A vacuum pump carries its capacitor on a steel bracket above a moulded cover. One M8 bolt pulls the bracket down to an iron lug under the cover. I need the piece between bracket and lug that takes the bolt's full force, so that the moulding never does. The same piece must hold the cover down.

Heights are from the lug's top face, on the bolt's axis:

- Rubber washer, 13 × 24 mm and 3 mm thick when free: from 0 to 2.4 mm when squeezed.
- Cover, with a 14 mm hole: up to 4.9 mm.
- Steel washer, 13 × 24 mm: up to 7.4 mm.
- Bracket's underside: 10.4 mm.

The iron may reach about 120 °C, an estimate still to be tested. The pump stands indoors. We build 4,000 pumps a year with one of these in each.

The bolt's force needs a solid path from bracket to lug, while the cover should feel only the rubber. A shouldered sleeve does both. Its spigot stands on the lug, and its shoulder stops 7.4 mm above it, which squeezes the rubber from 3 to 2.4 mm however hard the bolt is tightened.

The spigot is 12.8 mm across with an 8.5 mm bore. That leaves π/4 × (12.8² − 8.5²) = 72 mm² of steel against about 37 mm² in the M8 thread, so the sleeve sees half the bolt's stress. It centres the 13 mm washers and stays 0.6 mm clear of the cover's hole all round.

I turn it from 22 mm hexagon bar in free-cutting steel. The 3 mm shoulder keeps the bar's flats, so only spigot, bore, end faces and the bevel on the upper edge need cutting. Steel holds the clamp force at 120 °C, where a plastic sleeve would creep and let the bolt go slack. Zinc plating protects it from rust.

CAD program (CadQuery, mm):

```python
"""Spacer; z = 0 is the shoulder's underside, 7.4 mm above the lug's top face."""

from math import sqrt
import cadquery as cq

AXIS_Z = 113
WALL = 2.5
PAD_Z = 204
CUSHION_T, CUSHION_SQUEEZE = 3, 0.6  # rubber washer under the cover
LUG_TOP = PAD_Z - WALL - CUSHION_T + CUSHION_SQUEEZE - AXIS_Z
BRACKET_Z = 209.5
STUD_HOLE = 8.5
SPACER_HEX = 22
SPACER_H = 3
SPACER_D, SPACER_L = 12.8, BRACKET_Z - SPACER_H - AXIS_Z - LUG_TOP


def hexagon(flats, height):
    prism = cq.Workplane("XY").polygon(6, 2 * flats / sqrt(3)).extrude(height)
    cone = (
        cq.Workplane("XZ")
        .polyline([(0, 0), (flats * 0.48 + height * sqrt(3), 0), (flats * 0.48, height), (0, height)])
        .close()
        .revolve(360, (0, 0, 0), (0, 1, 0))
    )
    return prism.intersect(cone)


spacer = (
    hexagon(SPACER_HEX, SPACER_H)
    .union(cq.Workplane("XY").circle(SPACER_D / 2).extrude(-SPACER_L))
    .faces(">Z")
    .workplane(origin=(0, 0, 0))
    .hole(STUD_HOLE)
)

result = spacer
```
